A servo rocks this part 40.5° each way to pull two rods in turn, about ten double strokes a minute. Four per gripper, 800 a year; inside a dry housing, greased.

Datum: the shoulder of the servo's output, z along its axis. The output has a 25-tooth spline, 5.9 mm over the tips, 5.5 mm at the roots and 4 mm long. At the other end is a plain bearing of 5 mm bore, running from z 12.3 to 15.8, with a flange that may serve as a stop.

The rods end in eyes on 2.5 x 12 mm pins parallel to the axis, 7.5 mm either side of it. The eyes are 5 mm wide, centred at z 7.15, and their rounded-off corners reach 3.7 mm from the pin. Both rods leave on the same side.

It must pass a 21.6 mm wide window on assembly. Torque is 0.75 N m in steady use and 2 N m at stall, when one rod pulls with 350 N.

The eyes need support on both sides, so the crank is a fork: a turned 6061 disc, 20 mm across and 12.1 long, with a slot milled from one side.

The slot is 5.3 mm wide, 0.15 mm clear each side of an eye. Its floor lies 4.2 mm beyond the pin line, so the eyes' 3.7 mm corners clear it at any angle. Behind the floor the disc stays solid and ties the two cheeks. The hub cheek is 4.5 mm thick, for the whole spline; the far one is 2.3 mm.

Pin holes are 2.48 mm, a press fit through both cheeks, with 1.25 mm of metal outside the pins.

The 4.96 mm journal runs in the 5 mm bearing. With the spline at one end and the bearing's flange 0.2 mm from the other, the crank is shut in and needs no screw. The spline is broached; hard anodising protects the journal from wear.

The model, in build123d:

```python
"""Crank. A forked disc on the servo's spline, shut in by the bearing on its journal. The fork opens toward +y"""

import math
from build123d import *

EDGE, LEAD_IN = 0.3, 0.5
SPLINE_D = 5.9
SPLINE_ROOT = 5.5
SPLINE_TEETH = 25
SPLINE_PLAY = 0.06
CRANK_R = 7.5
CRANK_D = 20
HUB_T, FORK_W, CHEEK_T, FORK_FLOOR = 4.5, 5.3, 2.3, 4.2
CRANK_L = HUB_T + FORK_W + CHEEK_T
CRANK_PIN_D = 2.5
CRANK_PIN_SEAT = 2.48
JOURNAL_D, JOURNAL_L = 4.96, 4.2
FLIP = Rot(180, 0, 0)


def polar(r, angle):
    return r * math.cos(math.radians(angle)), r * math.sin(math.radians(angle))


def spline(play=0):
    """The corners of the servo's 25-tooth output spline."""
    return [polar(((SPLINE_ROOT if k % 2 else SPLINE_D) + play) / 2, k * 180 / SPLINE_TEETH) for k in range(2 * SPLINE_TEETH)]


r, journal, end = CRANK_D / 2, JOURNAL_D / 2, CRANK_L + JOURNAL_L
with BuildPart() as crank:
    with BuildSketch(Plane.XZ):
        Polygon((0, 0), (r - EDGE, 0), (r, EDGE), (r, CRANK_L - EDGE), (r - EDGE, CRANK_L), (journal, CRANK_L), (journal, end - LEAD_IN), (journal - LEAD_IN, end), (0, end), align=None)
    revolve(axis=Axis.Z)
    with Locations((0, -FORK_FLOOR, HUB_T)):
        Box(CRANK_D, CRANK_D, FORK_W, align=(Align.CENTER, Align.MIN, Align.MIN), mode=Mode.SUBTRACT)
    with BuildSketch():
        Polygon(*spline(SPLINE_PLAY), align=None)
    extrude(amount=HUB_T, mode=Mode.SUBTRACT)
    with Locations(*[Pos(s * CRANK_R, 0) * FLIP for s in (-1, 1)]):
        CounterSinkHole(CRANK_PIN_SEAT / 2, CRANK_PIN_D / 2 + EDGE, counter_sink_angle=90)

result = crank.part
```
